We need a small spur pinion that branches the display drive off a toy's main shaft.

Heights count from the end of the hub of the gear below it on the same shaft. That hub is 4.2 mm across and serves as the stop. The shaft is 2 mm thick, knurled, and runs on upwards into a bearing in the gearbox lid, whose underside is at 3.3 mm. The mating wheel has 33 teeth of module 0.5 with 20° flanks, lies between 0 and 2.2 mm, and has its axis 11.75 mm away. The shaft can drop by 0.2 mm and rise by 0.1 mm.

The shaft turns at 275 rpm. A slipping clutch further on limits the torque here to 6 mN m. Greased, indoors, 200,000 a year.

The centre distance fixes the teeth: 2 × 11.75 / 0.5 − 33 = 14. At 6 mN m the tooth force is 6 / 3.5 = 1.7 N, so moulded acetal has ample strength.

The grip on the shaft matters more than the teeth. The pinion is 2.8 mm wide, 0.6 mm more than its mate, which lengthens the press fit and keeps the full face in mesh when the shaft drops. The 1.97 mm bore has a 0.3 mm lead-in at both ends to start it over the knurl.

The gate is on the end face between bore and teeth. That end goes upwards, because the other must sit flat on the hub. There is 0.5 mm up to the lid, and 0.4 mm once the shaft has risen, so the gate has to break off shorter than 0.4 mm.

CAD program (build123d, mm):

```python
"""Top pinion."""

import math
from build123d import *

PRESS_BORE = 1.97
LEAD_IN = 0.3
PRESSURE_ANGLE = 20
FINE, FINE_BACKLASH = 0.5, 0.12
FINE_ADDENDUM, FINE_ROUNDING = 1, 0.1  # in modules; the contact ratio stays over 1.2 with all play taken up
TOP_PINION = 14
TOP_WIDTH = 2.8


def toward(way, length):
    return Vector(length, 0).rotate(Axis.Z, way)


def involute(angle):
    return math.tan(angle) - angle


def spur(teeth, module, backlash, addendum=0.9, rounding=0.18):
    """The outline of a spur gear with rounded tips; a tooth lies on +x."""
    pitch, angle = module * teeth / 2, math.radians(PRESSURE_ANGLE)
    base, root, tip = pitch * math.cos(angle), pitch - 1.25 * module, pitch + addendum * module
    half = lambda r: math.degrees((math.pi * module - backlash) / (4 * pitch) + involute(angle) - involute(math.acos(min(base / r, 1))))
    foot, shoulder, edges = max(base, root), tip - rounding * module, []
    for k in range(teeth):
        flank = lambda r, way, k=k: toward(360 * k / teeth + way * half(r), r)
        edges += [Edge.make_three_point_arc(*(flank(r, way) for r in (foot, (foot + shoulder) / 2, shoulder))) for way in (-1, 1)]
        edges.append(Edge.make_three_point_arc(flank(shoulder, -1), flank(tip, 0), flank(shoulder, 1)))
        if foot - root > 0.25 * module:
            edges += [Edge.make_line(flank(root, way), flank(foot, way)) for way in (-1, 1)]
        low = root if foot - root > 0.25 * module else foot
        edges.append(Edge.make_three_point_arc(flank(low, 1), toward(360 * (k + 0.5) / teeth, root - 0.05 * module), flank(low, -1, k + 1)))
    return Face(Wire(edges))


def bore(d, low, high, taper=0):
    """A through hole with a lead-in at both ends; with a taper it opens downward."""
    lead, wide = min(LEAD_IN, (high - low) / 8), d / 2 + taper * (high - low)
    with BuildPart() as hole:
        with BuildSketch(Plane.XZ):
            Polygon((0, low), (wide + lead, low), (wide, low + lead), (d / 2, high - lead), (d / 2 + lead, high), (0, high), align=None)
        revolve(axis=Axis.Z)
    return hole.part


def fine_wheel(teeth, width):
    with BuildPart() as wheel:
        with BuildSketch():
            add(spur(teeth, FINE, FINE_BACKLASH, FINE_ADDENDUM, FINE_ROUNDING))
        extrude(amount=width)
    return wheel.part


with BuildPart() as gear:
    add(fine_wheel(TOP_PINION, TOP_WIDTH))
    add(bore(PRESS_BORE, 0, TOP_WIDTH), mode=Mode.SUBTRACT)

result = gear.part
```
